- Roof of a racing quadcopter's body: it shields the boards when the craft lands upside down, and closes the frame into a box.
- Datum: middle of the four posts, plate's underside; nose toward −y.
- Stands on four 4 mm posts with M2 threads at (±12.75, ±27), held by M2 x 6 button head screws, whose heads are 3.5 mm across and 1.3 mm high. In a crash, bending of the frame pushes or pulls it lengthwise with up to 110 N.
- A camera pivots at y = −32, 11.7 − 20 = −8.3 mm in height, and is set 25 to 45 degrees up. Its round guard is 15.6 mm across, with a rib 2.8 mm wide on top.
- An antenna stem, 1.8 mm thick, leans back 46 degrees and crosses the underside at y = 35.9. It is fitted first, and its 8 mm cap does not come off.
- A 6 W transmitter lies 6.4 mm below and needs moving air.
- Two spare hole patterns, which nothing on this craft uses: a 25.5 mm square turned 45 degrees, for M2, and a 20 mm square.
- 2,000 a year; hard outdoor use.

The camera and the antenna shape the two ends. At the nose a mouth 15.8 mm wide admits the guard, then narrows to a 4.8 mm slot for the rib. At the tail a 5 mm keyhole opens backward through a 3.6 mm gap, so the plate slides round the stem although the cap is on.

The sheet is aluminium 7075-T6, 3 mm thick. Four fields are milled 1 mm down and leave a raised H, whose legs run from the front posts to the rear ones, where the lengthwise load goes. Windows over the transmitter let air through and save mass.

Counterbores 1 mm deep sink most of each screw head and leave 2 mm of metal under it. Four countersunk holes and four 2 mm holes complete the plate. All of this is cut from above in one milling set-up, with inside corners of at least 0.8 mm radius.

The model, in CadQuery:

```python
"""Top plate."""

import math
import cadquery as cq

M2_CLEAR = 2.2
POST_X, POST_Y = 12.75, 27
STACK = 25.5  # whoop board pattern, M2, turned 45 degrees
STACK_R = STACK / math.sqrt(2)
TOP_T, TOP_RELIEF, TOP_BEVEL = 3, 1, 0.3
TOP_FRONT = [(2.4, -24.3, 1.5), (2.4, -28.2, 1), (7.9, -30.6, 2), (7.9, -35, 0.8)]
TOP_SHOULDER, TOP_FLANK, TOP_EAR = (16.8, 28.8, 3), (15.2, 9.5, 22), (22.3, 0, 1)
TOP_TAIL = [(3.6, 41, 2), (1.8, 41, 0.5)]
RIB_WAIST, RIB_BRIDGE, RIB_ROOT, RIB_TIP = 12.1, 4.2, 5.1, 8.5
RIB_END = 36
KEYHOLE_D, KEYHOLE_Y = 5, 35.7
TOP_WINDOW_R, VENT_R, VENT_W, VENT_L, WINDOW_CORNER = 10.7, 13.7, 2.6, 11.2, 0.8
SIDE_WINDOW = [(13.1, -5, 0.8), (14.9, -2.4, 3), (14.9, 2.4, 3), (13.1, 5, 0.8), (12.3, 0, 10)]
SPARE_PATTERN, SPARE_D = 20, 2
TOP_BORE_D, TOP_BORE_H, TOP_SINK_D = 4.4, 1, 4


def rounded(corners):
    """A sketch from (x, y, radius) corners."""
    points = [c[:2] for c in corners]
    sketch = cq.Sketch().polygon([*points, points[0]])
    for x, y, r in corners:
        if r:
            sketch = sketch.vertices(cq.selectors.NearestToPointSelector((x, y, 0))).fillet(r).reset()
    return sketch


def both_sides(half):
    """Corners of the +x side, followed by their mirror images."""
    return half + [(-x, y, r) for x, y, r in reversed(half) if x]


POSTS = [(sx * POST_X, sy * POST_Y) for sy in (-1, 1) for sx in (-1, 1)]
STACK_BOLTS = [(STACK_R, 0), (0, STACK_R), (-STACK_R, 0), (0, -STACK_R)]


def top_outline():
    flip = lambda c: (c[0], -c[1], c[2])
    neck = (TOP_TAIL[-1][0], KEYHOLE_Y, 0)
    outline = rounded(both_sides([*TOP_FRONT, flip(TOP_SHOULDER), flip(TOP_FLANK), TOP_EAR, TOP_FLANK, TOP_SHOULDER, *TOP_TAIL, neck]))
    return outline.push([(0, KEYHOLE_Y)]).circle(KEYHOLE_D / 2, mode="s").reset()


def top_reliefs():
    """The four fields that are milled down round the raised H: front, rear, left, right."""
    run = 1.3  # each field runs out past the plate's edge
    tip = (RIB_ROOT + run * (RIB_TIP - RIB_ROOT), RIB_BRIDGE + run * (RIB_END - RIB_BRIDGE))
    ends = [rounded(both_sides([(RIB_ROOT, way * RIB_BRIDGE, RIB_ROOT), (tip[0], way * tip[1], 0)])[::way]) for way in (-1, 1)]
    x, y = RIB_WAIST + run * (TOP_SHOULDER[0] - RIB_WAIST), run * POST_Y
    far = TOP_EAR[0] + 4
    sides = [rounded([(way * RIB_WAIST, 0, 10), (way * x, -y, 0), (way * far, -y, 0), (way * far, y, 0), (way * x, y, 0)][::way]) for way in (1, -1)]
    return ends + sides


def top_windows():
    windows = [rounded([(side * x, y, r) for x, y, r in SIDE_WINDOW][::side]) for side in (1, -1)]
    for way in (1, -1):
        lens = (
            cq.Sketch()
            .circle(TOP_WINDOW_R)
            .push([(0, way * (RIB_BRIDGE + RIB_ROOT + 0.4))])
            .circle(RIB_ROOT + 0.2, mode="i")
            .reset()
            .vertices()
            .fillet(WINDOW_CORNER)
            .reset()
        )
        windows.append(lens)
    vent = (
        cq.Sketch()
        .circle(VENT_R + VENT_W / 2)
        .circle(VENT_R - VENT_W / 2, mode="s")
        .push([(0, VENT_R)])
        .rect(VENT_L, 2 * VENT_R, mode="i")
        .reset()
        .vertices()
        .fillet(WINDOW_CORNER)
        .reset()
    )
    return windows + [vent]


top = cq.Workplane("XY", origin=(0, 0, TOP_T))
relief = cq.Workplane("XY", origin=(0, 0, TOP_T - TOP_RELIEF))

part = cq.Workplane("XY").placeSketch(top_outline()).extrude(TOP_T)
for field in top_reliefs():
    part = part.cut(relief.placeSketch(field).extrude(TOP_RELIEF, combine=False))
for window in top_windows():
    part = part.cut(cq.Workplane("XY").placeSketch(window).extrude(TOP_T))
part = part.faces(">Z").edges().chamfer(TOP_BEVEL)

result = (
    part.copyWorkplane(top)
    .pushPoints(POSTS)
    .cboreHole(M2_CLEAR, TOP_BORE_D, TOP_BORE_H)
    .copyWorkplane(top)
    .rarray(SPARE_PATTERN, SPARE_PATTERN, 2, 2)
    .hole(SPARE_D)
    .copyWorkplane(relief)
    .pushPoints(STACK_BOLTS)
    .cskHole(M2_CLEAR, TOP_SINK_D, 90)
)
```
